This piece carries a small servo's motor, sensor and gear axes. Datum: base centre, x lengthwise, z up; mm.

- Bay: 41 × 20.5.
- Covers meet it at z 3.8 (lips 17.43 over) and z 25 (opening 38.3 × 17.6). Four 2 mm screws pass at (±18, ±7.7).
- Motor: 17 × 18, axis x 10.3, face z 22.9, boss 4.6 × 1.4. M1.6 screws at y ±5.5; 1.6 polarity hole at radius 6, 45°. Its 3.75 pinion reaches z 26.9.
- Gear 1: 15.36 across, x 1.3, z 25.25–26.6. Its pin's bush: 3 × 1.7, from z 23.5.
- Gear 2: bell over the motor axis, bore 7.8, ceiling z 30, below which its pinion's end hangs to z 29.65. Its 1.5 pin starts at z 28.
- Output: x −9.7. Bearing 5 × 9 × 3 from z 27, loaded with 102 N sideways. Below it, a sensor 11 square, 4.6 high, with a 4 × 0.9 collar, its 3 mm shaft rising through; one 1.6 screw at x −2.4, whose 5.2 flange clamps it.
- Board: 15.2 wide, z 3.8–4.6.

50,000 a year.

Motor and sensor come from below and gears from above, so this is a tube with a 1.4 mm deck near its top. I mould it in PA6-GF30, with walls of about 1.0 to 1.4 mm. The screw bores are cored from both ends and meet half way.

The bearing sits on a hollow post, pressed by 0.02 mm. The step under it sees 102 × 1.5 / 10.1 = 15 MPa. Below, the post flares from 5.8 to 13 mm to spread the load into the deck, and is cut back round gear 1.

A 7 mm tower over the motor pinion holds gear 2's pin. Its flat, 1.25 mm from the axis, lets the pinion reach gear 1 and lets gear 1 drop past with 0.07 mm to spare.

Under the deck, a peg enters the motor's polarity hole, and two ribs grip the sensor 0.08 mm tight. Lips on the deck set the top cover with 0.02 mm a side, because the cover holds the pins' upper ends.

The model, in FreeCAD:

```python
"""Middle case."""

import FreeCAD as App
import Part
from FreeCAD import Vector
from math import cos, radians, sin, tan

CASE_L = 40.7
CASE_W = 20.0
CORNER_R = 0.8
LOWER_SEAM, SEAM, SEAM_BREAK = 3.8, 25.0, 0.12
DRAFT = 0.5
SHUT_DRAFT = 3.0
SCREW_X, SCREW_Y = 18.0, 7.7
COLUMN_R, INNER_R = 2.05, 0.4
LIP_T = 0.85
LIP_H = 0.8
LIP_LEAD = 0.3
REGISTER_PLAY = 0.02  # a side, on the lips that set the top cover over the gear centres
OUTPUT_X = -9.7
OUTPUT_CENTRES, TRAIN_CENTRES = 11.0, 9.0
PIN_X = OUTPUT_X + OUTPUT_CENTRES
MOTOR_X = PIN_X + TRAIN_CENTRES
COVER_WALL = 1.2
BUSH_BOSS_D = 5.2
RIB_T = 1.0
ROOM_L, ROOM_W = 38.3, 17.55  # at the lower seam
DECK_T = 1.4
DECK_UNDER = SEAM - DECK_T
COLUMN_BORE_D, COLUMN_WAIST = 2.4, (LOWER_SEAM + SEAM) / 2
DECK_LIPS, END_LIP_W = ((-15.0, -3.5), (6.0, 15.0)), 9.0
PARTITION_X, PARTITION_Z = 1.0, 13.0
TOWER_D, TOWER_SHOULDER, TOWER_TOP, TOWER_NECK_D = 7.0, 28.6, 29.6, 3.3
TOWER_ROOF, TOWER_FLAT = 27.2, 1.25  # the flat lets the first wheel pass on its pin
POST_D, POST_BORE, POST_PRESS = 5.8, 3.3, 0.02  # hollow boss under the output
POST_FOOT_D, POST_FOOT_H, POST_BLEND, WHEEL_ROOM_D = 13.0, 1.5, 0.5, 16.1  # its flared foot
MOTOR_PAD_L, MOTOR_PAD_W = 15.0, 4.0  # the motor's face is screwed against it
KEY_R, KEY_ANGLE, KEY_D, KEY_H, KEY_PAD_W = 6.0, 45, 1.5, 1.0, 2.6  # a peg in the motor's third hole sets its polarity
POT_RIB_X, POT_RIB_H, POT_GRIP = OUTPUT_X + 2.5, 2.5, 0.08  # the ribs spring on the sensor's flanks
POT_NIP = 0.4  # the screw's boss is this much short: the flange bridges it, from a heel to the sensor
LEDGE_X, LEDGE_Y, LEDGE_PLAY, GUIDE_PLAY = -12.5, 6.9, 0.15, 0.08  # ribs that hold the board down and guide its edges
PIN_D = 1.5
LONG_PIN_L, SHORT_PIN_L, PIN_TOP = 13, 8.5, 36.5
BUSH_D = 3.0
BUSH_L = 1.7
BUSH_PRESS = 0.03
DECK_BUSH_Z = PIN_TOP - LONG_PIN_L
LOWER_BEARING_BORE, LOWER_BEARING_WIDTH, LOWER_BEARING_Z = 5, 3, 27.0  # MR95
MOTOR_FACE = 22.9
MOTOR_BOSS_D = 4.6
MOTOR_BOSS_H = 1.4
MOTOR_SCREW_Y = 5.5
MOTOR_SCREW_D = 1.6
POT_W = 11.0
POT_H = 4.6
POT_COLLAR_D = 4.0
POT_COLLAR_H = 0.9
POT_SCREW_X = OUTPUT_X + 7.3
POT_BOSS_D = 3.4
POT_PILOT_D = 1.35
BOARD_W = 15.2
BOARD_T = 0.8
BOARD_TOP = LOWER_SEAM + BOARD_T
BLOCK = 12  # a square large enough to fill a corner of the case
CORNERS = [(sx, sy) for sx in (-1, 1) for sy in (-1, 1)]
SCREWS = [(sx * SCREW_X, sy * SCREW_Y) for sx, sy in CORNERS]
MOTOR_SCREWS = [(MOTOR_X, s * MOTOR_SCREW_Y) for s in (-1, 1)]
KEY_AT = (KEY_R * cos(radians(KEY_ANGLE)), KEY_R * sin(radians(KEY_ANGLE)))
ORIGIN, UP, DOWN = Vector(0, 0, 0), Vector(0, 0, 1), Vector(0, 0, -1)


def lean(height, angle=DRAFT):
    return height * tan(radians(angle))


def rounded(length, width, r, z):
    """A level rectangle with rounded corners, at height z."""
    x, y = length / 2 - r, width / 2 - r
    arcs = [Part.makeCircle(r, Vector(sx * x, sy * y, z), UP, start, start + 90)
            for sx, sy, start in ((1, 1, 0), (-1, 1, 90), (-1, -1, 180), (1, -1, 270))]
    edges = []
    for arc, following in zip(arcs, arcs[1:] + arcs[:1]):
        edges += [arc, Part.makeLine(arc.Vertexes[-1].Point, following.Vertexes[0].Point)]
    return Part.Wire(edges)


def drafted(length, width, at, end):
    """A block with its full outline at a point, which shrinks by its draft toward the height end."""
    height = abs(end - at.z)
    x, y, s = length / 2, width / 2, lean(height)
    block = Part.makeWedge(-x, 0, -y, s - y, s - x, x, height, y, y - s, x - s)
    block.rotate(ORIGIN, Vector(1, 0, 0), 90 if end > at.z else -90)
    return block.translated(at)


def drafted_pin(r, height, at, direction=UP):
    """A round body which shrinks by its draft away from its base."""
    return Part.makeCone(r, r - lean(height), height, at, direction)


def slot(centres, width, height, angle):
    """A block with round ends, turned about its middle."""
    x, r = centres / 2, width / 2
    edges = [Part.LineSegment(Vector(-x, -r, 0), Vector(x, -r, 0)),
             Part.Arc(Vector(x, -r, 0), Vector(x + r, 0, 0), Vector(x, r, 0)),
             Part.LineSegment(Vector(x, r, 0), Vector(-x, r, 0)),
             Part.Arc(Vector(-x, r, 0), Vector(-x - r, 0, 0), Vector(-x, -r, 0))]
    body = Part.Face(Part.Wire([e.toShape() for e in edges])).extrude(Vector(0, 0, height))
    body.rotate(ORIGIN, UP, angle)
    return body


def turned(points):
    """A round body from its half section (radius, z)."""
    corners = [Vector(r, 0, z) for r, z in points]
    return Part.Face(Part.makePolygon(corners + corners[:1])).revolve(ORIGIN, UP, 360)


def end_view(points, x):
    """An outline (y, z) at x, to extrude along the case."""
    corners = [Vector(x, y, z) for y, z in points]
    return Part.Face(Part.makePolygon(corners + corners[:1]))


def columns(low, high):
    """The four screw columns, which thicken toward the top by their draft."""
    r = COLUMN_R + lean(high - low)
    corner = Part.makeCone(COLUMN_R, r, high - low, Vector(0, 0, low), UP, 90)
    corner.rotate(ORIGIN, UP, 180)
    side = end_view([(-COLUMN_R, low), (BLOCK, low), (BLOCK, high), (-r, high)], 0).extrude(Vector(BLOCK, 0, 0))
    points = [Vector(-COLUMN_R, 0, low), Vector(0, 0, low), Vector(0, 0, high), Vector(-r, 0, high)]
    end = Part.Face(Part.makePolygon(points + points[:1])).extrude(Vector(0, BLOCK, 0))
    column = side.fuse([end, corner]).removeSplitter()
    posts = []
    for (x, y), angle in zip(SCREWS, (180, 90, 270, 0)):
        posts.append(column.rotated(ORIGIN, UP, angle).translated(Vector(x, y, 0)))
    return posts


def middle_skin():
    """The middle case's outside, up to the deck."""
    s = lean(SEAM - LOWER_SEAM)
    skin = Part.makeLoft([rounded(CASE_L, CASE_W, CORNER_R, SEAM),
                          rounded(CASE_L - 2 * s, CASE_W - 2 * s, CORNER_R - s, LOWER_SEAM)], True, True)
    return skin.makeChamfer(SEAM_BREAK, [e for e in skin.Edges if e.BoundBox.ZLength < 0.01])


def pinion_pocket():
    """The pilot for the motor's boss, and the pinion's room above it, which opens through the tower's flat."""
    r, pilot_top = MOTOR_BOSS_D / 2 + 0.02, MOTOR_FACE + MOTOR_BOSS_H
    return turned([(0, MOTOR_FACE), (r + LIP_LEAD, MOTOR_FACE), (r, MOTOR_FACE + LIP_LEAD), (r, pilot_top),
                   (r - lean(TOWER_ROOF - pilot_top, SHUT_DRAFT), TOWER_ROOF), (0, TOWER_ROOF)])


def sensor_ribs():
    """Two ribs with a lead-in, which grip the sensor's flanks."""
    ribs = []
    for s in (-1, 1):
        at = Vector(POT_RIB_X, s * (POT_W + RIB_T - POT_GRIP) / 2, DECK_UNDER)
        rib = drafted(POT_W / 2, RIB_T, at, DECK_UNDER - POT_RIB_H)
        ribs.append(rib.makeChamfer(LIP_LEAD, [e for e in rib.Edges
                                               if e.CenterOfMass.z < DECK_UNDER - POT_RIB_H + 0.01
                                               and abs(e.CenterOfMass.y) < POT_W / 2 + 0.1]))
    return ribs


def motor_room():
    """The hollow of the middle case, with its columns, partition, bosses and ribs left standing."""
    pot_back = DECK_UNDER - POT_H
    room = drafted(ROOM_L, ROOM_W, Vector(0, 0, LOWER_SEAM), DECK_UNDER)
    room = room.cut(columns(LOWER_SEAM, DECK_UNDER)).removeSplitter()
    room = room.makeFillet(INNER_R, [e for e in room.Edges if e.CenterOfMass.z > DECK_UNDER - 0.01])
    room = room.cut(drafted(RIB_T + 0.2, CASE_W, Vector(PARTITION_X, 0, DECK_UNDER), PARTITION_Z))
    room = room.cut([drafted(RIB_T + 0.2, 3, Vector(LEDGE_X, s * (LEDGE_Y + 1.5), DECK_UNDER), LOWER_SEAM)
                     for s in (-1, 1)])
    guide = BOARD_W / 2 + GUIDE_PLAY
    half = [(guide + LIP_LEAD, LOWER_SEAM), (guide, LOWER_SEAM + LIP_LEAD), (guide, BOARD_TOP + LEDGE_PLAY)]
    board_way = end_view([*half, *[(-y, z) for y, z in half[::-1]]], LEDGE_X - RIB_T)
    room = room.fuse(board_way.extrude(Vector(2 * RIB_T, 0, 0))).removeSplitter()

    # The motor's pad with its peg, and the boss under the middle pin
    pad_h = DECK_UNDER - MOTOR_FACE
    motor = Vector(MOTOR_X, 0, MOTOR_FACE)
    room = room.cut([
        Part.makeCylinder(BUSH_BOSS_D / 2, pad_h, Vector(PIN_X, 0, MOTOR_FACE)),
        Part.makeCylinder(TOWER_D / 2, pad_h, motor),
        slot(MOTOR_PAD_L - MOTOR_PAD_W, MOTOR_PAD_W, pad_h, 90).translated(motor),
        slot(2 * KEY_R, KEY_PAD_W, pad_h, KEY_ANGLE).translated(motor),
    ]).removeSplitter()
    r = KEY_D / 2
    peg = turned([(0, 0), (r, 0), (r, LIP_LEAD - KEY_H), (r - LIP_LEAD, -KEY_H), (0, -KEY_H)])
    room = room.cut(peg.translated(motor + Vector(*KEY_AT, 0)))

    # Sensor bay: two ribs, the clamp screw's boss and the heel for its flange
    room = room.cut(sensor_ribs())
    boss_h, rib_l = POT_H - POT_NIP, PARTITION_X - POT_SCREW_X
    boss = drafted_pin(POT_BOSS_D / 2, boss_h, Vector(POT_SCREW_X, 0, DECK_UNDER), DOWN)
    rib = drafted(rib_l, RIB_T, Vector(POT_SCREW_X + rib_l / 2, 0, DECK_UNDER), DECK_UNDER - boss_h)
    room = room.cut(boss.fuse(rib))
    heel_x, heel_w = POT_SCREW_X + POT_BOSS_D / 2, RIB_T - 2 * lean(boss_h)
    room = room.cut(Part.makeBox(PARTITION_X - heel_x, heel_w, POT_NIP, Vector(heel_x, -heel_w / 2, pot_back)))
    output = Vector(OUTPUT_X, 0, DECK_UNDER)
    for hollow in (
        drafted_pin(POT_PILOT_D / 2, POT_H, Vector(POT_SCREW_X, 0, pot_back)),
        Part.makeCylinder(POT_COLLAR_D / 2 + 0.03, POT_COLLAR_H + 0.1, output),
        drafted_pin(POST_BORE / 2, LOWER_BEARING_Z + LOWER_BEARING_WIDTH - DECK_UNDER, output),
        pinion_pocket().translated(Vector(MOTOR_X, 0, 0)),
    ):
        room = room.fuse(hollow)
    return room.removeSplitter()


def column_bores(z):
    """The halves of the screw bores that open at height z."""
    direction = UP if z < COLUMN_WAIST else DOWN
    return [drafted_pin(COLUMN_BORE_D / 2, (SEAM - LOWER_SEAM) / 2, Vector(x, y, z), direction) for x, y in SCREWS]


def bearing_post():
    """The lower bearing's post. Its flared foot spreads the tooth load over the deck, and is cut back round the first wheel."""
    r, z, waist = (LOWER_BEARING_BORE + POST_PRESS) / 2, LOWER_BEARING_Z, SEAM + POST_FOOT_H
    top = z + LOWER_BEARING_WIDTH - 0.1
    post = turned([(0, SEAM), (POST_FOOT_D / 2, SEAM), (POST_D / 2, waist), (POST_D / 2, z),
                   (r, z), (r, top - LIP_LEAD), (r - LIP_LEAD, top), (0, top)])
    post = post.makeFillet(POST_BLEND, [e for e in post.Edges if abs(e.CenterOfMass.z - waist) < 0.01])
    wheel_room = Part.makeCylinder(WHEEL_ROOM_D / 2, top - SEAM, Vector(OUTPUT_CENTRES, 0, SEAM))
    wheel_room = wheel_room.makeFillet(INNER_R, [e for e in wheel_room.Edges if e.CenterOfMass.z < SEAM + 0.01])
    return post.cut(wheel_room)


def tower():
    """The tower's drafted body and its neck, with the flat along one side."""
    body = drafted_pin(TOWER_D / 2, TOWER_SHOULDER - SEAM, Vector(MOTOR_X, 0, SEAM))
    neck = Part.makeCylinder(TOWER_NECK_D / 2, TOWER_TOP - TOWER_SHOULDER, Vector(MOTOR_X, 0, TOWER_SHOULDER))
    flat, back = MOTOR_X - TOWER_FLAT, MOTOR_X - TOWER_D
    upper_flat = flat + lean(TOWER_SHOULDER - SEAM)
    points = [Vector(x, -TOWER_D, z) for x, z in ((flat, SEAM), (upper_flat, TOWER_SHOULDER), (upper_flat, TOWER_TOP),
                                                  (back, TOWER_TOP), (back, SEAM))]
    beside = Part.Face(Part.makePolygon(points + points[:1])).extrude(Vector(0, 2 * TOWER_D, 0))
    return body.fuse(neck).cut(beside)


lip_x, lip_y = CASE_L / 2 - COVER_WALL - REGISTER_PLAY, CASE_W / 2 - COVER_WALL - REGISTER_PLAY
case = middle_skin()

# Lips that locate the top cover
lips = []
for start, stop in DECK_LIPS:
    for y in (-lip_y, lip_y - LIP_T):
        lips.append(Part.makeBox(stop - start, LIP_T, LIP_H, Vector(start, y, SEAM)))
for x in (-lip_x, lip_x - LIP_T):
    lips.append(Part.makeBox(LIP_T, END_LIP_W, LIP_H, Vector(x, -END_LIP_W / 2, SEAM)))
case = case.fuse(lips).removeSplitter()
tops = [e for e in case.Edges if e.CenterOfMass.z > SEAM + LIP_H - 0.01]
case = case.makeChamfer(LIP_LEAD, [e for e in tops if abs(e.CenterOfMass.x) > lip_x - 0.01
                                   or abs(e.CenterOfMass.y) > lip_y - 0.01])

# Hollow post for the lower bearing
case = case.fuse(bearing_post().translated(Vector(OUTPUT_X, 0, 0)))

# Tower over the motor pinion, which carries the short pin
case = case.fuse(tower()).removeSplitter()

case = case.cut(motor_room())
for z in (LOWER_SEAM, SEAM):
    case = case.cut(column_bores(z))
case = case.cut(Part.makeCylinder(PIN_D / 2, SHORT_PIN_L, Vector(MOTOR_X, 0, PIN_TOP - SHORT_PIN_L)))
case = case.cut(Part.makeCylinder((BUSH_D - BUSH_PRESS) / 2, BUSH_L, Vector(PIN_X, 0, DECK_BUSH_Z)))
case = case.cut([Part.makeCylinder(MOTOR_SCREW_D / 2 + 0.15, SEAM - MOTOR_FACE, Vector(x, y, MOTOR_FACE))
                 for x, y in MOTOR_SCREWS])

result = case.removeSplitter()
Part.show(result)
```
